Two steps of a toy motor's reduction, each 3 to 1, should use the same part. It turns on fixed or slowly turning steel pins of 1.5 mm, parallel and 7.2 mm apart, and each place is 5.8 mm long. All teeth are module 0.3, 20° pressure angle, 12 teeth driving 36.

Measured from the front end of the first place, the last wheel of the train, 3 mm wide, lies from 0.3 to 3.3 mm; this part drives it with up to 12.2 N at the teeth, when the motor is stalled. The second copy sits on the other pin, 3.6 mm further back, and drives the first. It is itself driven by an acetal pinion 4 mm long, which starts 5.8 mm from that front end. Speeds are about 225 and 675 rpm, in grease. We need 100,000 a year.

A 12-tooth pinion and a 36-tooth wheel in one piece make each step. The pinion is 3.8 mm long. That covers the 3 mm wheel it drives at the front place and reaches the first copy's wheel from the second place. The 36-tooth wheel is 1.6 mm wide. With a 0.2 mm thrust ring the part is 5.6 mm long and has 0.2 mm of end play.

The worst teeth are the pinion's: 12.2 / (3 x 0.3 x 0.3) = 45 MPa. The profile is shifted by +0.3 module to thicken their roots, and the wheel by -0.3 to keep the centres. Moist PA6 yields at about 45 MPa, and at less when warm, so the full 12.2 N leaves the teeth nothing in hand: in PA6 the part fails. It must be moulded in acetal, which yields at about 65 MPa, 1.4 times the load's stress, and hardly softens with moisture. The mould must be cut for acetal's greater shrinkage. The first mouldings must be held at that load, moist and warm, to show that their teeth don't stay bent. About 0.7 mm of wall is left around the 1.56 mm bore, which has a small funnel at one end to find the pin.

PA6 runs well against the acetal gears, and that is given up for strength. Where the two copies meet, either plastic runs on itself, which is the price of a single mould. Now all three meshes are acetal on acetal and rely on the grease, so the first motors must also be run to show how their teeth wear.

The part in CadQuery (millimetres):

```python
"""Middle gear, used twice. Z is 0 at the pinion's front end, 0.1 mm behind the front end of its place when the end play is halved, and runs to the back."""

from math import acos, cos, degrees, pi, radians, sin, tan
import cadquery as cq

STUD_EDGE = 0.2
PRESSURE_ANGLE, BACKLASH = 20, 0.1  # backlash: modules off each tooth
FINE_PINION = dict(module=0.3, count=12, shift=0.3, tip_d=4.4)
FINE_WHEEL = dict(module=0.3, count=36, shift=-0.3, tip_d=11.2)
SPINDLE_BORE = 1.56
THRUST_H = 0.2
FINE_HUB_D, FINE_FACE, MIDDLE_PINION_L = 2.9, 1.6, 3.8


def polar(radius, angle):
    return radius * cos(radians(angle)), radius * sin(radians(angle))


def funnelled(diameter, length, funnel):
    """A hole for a steel pin, up from its funnel on z = 0."""
    radius = diameter / 2
    return (
        cq.Workplane("XZ")
        .polyline([(0, 0), (radius + funnel, 0), (radius, funnel), (radius, length), (0, length)])
        .close()
        .revolve(360, (0, 0, 0), (0, 1, 0))
    )


def teeth(module, count, shift, tip_d):
    """Outline of an involute spur gear with a tooth on +X."""
    pressure = radians(PRESSURE_ANGLE)
    pitch_r = module * count / 2
    base_r, root_r = pitch_r * cos(pressure), pitch_r + module * (shift - 1.25)
    thickness = module * (pi / 2 + 2 * shift * tan(pressure) - BACKLASH)

    def flank(radius, middle, side):
        roll = acos(min(1, base_r / radius))
        half = thickness / (2 * pitch_r) + tan(pressure) - pressure - tan(roll) + roll
        return polar(radius, middle + side * degrees(half))

    tip_r = tip_d / 2
    mid_r = (base_r + tip_r) / 2
    step = 360 / count
    outline = cq.Workplane("XY").moveTo(*flank(root_r, 0, -1))
    for i in range(count):
        middle = i * step
        outline = (
            outline.lineTo(*flank(base_r, middle, -1))
            .threePointArc(flank(mid_r, middle, -1), flank(tip_r, middle, -1))
            .threePointArc(polar(tip_r, middle), flank(tip_r, middle, 1))
            .threePointArc(flank(mid_r, middle, 1), flank(base_r, middle, 1))
            .lineTo(*flank(root_r, middle, 1))
            .threePointArc(polar(root_r, middle + step / 2), flank(root_r, middle + step, -1))
        )
    return outline.close()


wheel_z = MIDDLE_PINION_L
length = wheel_z + FINE_FACE + THRUST_H

pinion = teeth(**FINE_PINION).extrude(wheel_z)
wheel = teeth(**FINE_WHEEL).extrude(FINE_FACE).translate((0, 0, wheel_z))
hub = cq.Workplane("XY").circle(FINE_HUB_D / 2).extrude(length)

result = pinion.union(wheel).union(hub).cut(funnelled(SPINDLE_BORE, length, STUD_EDGE))
```
